- Purpose: the floor plate of a robot pedestal, joining its upright box to the two fork pockets beneath.
- Measure from the centreline and from the frame's front end.
- Beneath: two tubes with flat tops from 141 mm outward on each side, 750 mm long. Two cross plates join them, 2 to 8 and 744 to 750 mm from the front.
- On top: side walls 9.5 mm thick, outer faces 162 mm from the centreline, running from 20 to 750 mm. End walls at 22 to 28 and 744 to 750 mm.
- Everything is joined permanently.
- Load: about 500 kg from above and up to 2,200 N m of rocking from the arm.
- Dry workshop floor, with grinding dust.
- Needed: 300 a year.

The side walls stand directly above the tubes' flat tops, so their load passes straight through the plate and hardly bends it. A 4.76 mm sheet of S235 is enough to tie the box, tubes and cross plates together, and it welds to all of them.

Width is 350 mm. Each edge lies 13 mm outside the side wall, which leaves a ledge for the fillet weld, and the plate overlaps each tube's flat top by 34 mm, where a second weld runs along its edge.

Length is 748 mm: flush with the rear of the frame and with the front cross plate. In front of the upright box this leaves 18 mm or more for welding.

It is a plain rectangle with 5 mm corners, laser-cut. The outline is too large to tumble, so its edges are ground off by 0.4 mm on both faces.

The part in FreeCAD (millimetres):

```python
"""Deck. x = 0 is the centreline, and y = 0 lies 215 mm behind the frame's front end; the underside is on z = 0."""

import FreeCAD as App
import Part
from FreeCAD import Vector

EDGE_BREAK = 0.4  # on the cut edges of plates and tubes that are too large to tumble
PLATE_5 = 4.76

FRAME_FRONT, FRAME_BACK = -215, 535
front = FRAME_FRONT + 2

deck = Part.makeBox(350, FRAME_BACK - front, PLATE_5, Vector(-175, front, 0))
corners = [e for e in deck.Edges if abs(e.CenterOfMass.z - PLATE_5 / 2) < 1e-3]
deck = deck.makeFillet(5, corners)

# The cut edges of both ends are chamfered.
rims = [e for e in deck.Edges if abs(e.CenterOfMass.z - PLATE_5 / 2) > PLATE_5 / 2 - 1e-3]
deck = deck.makeChamfer(EDGE_BREAK, rims)

result = deck
Part.show(result)
```
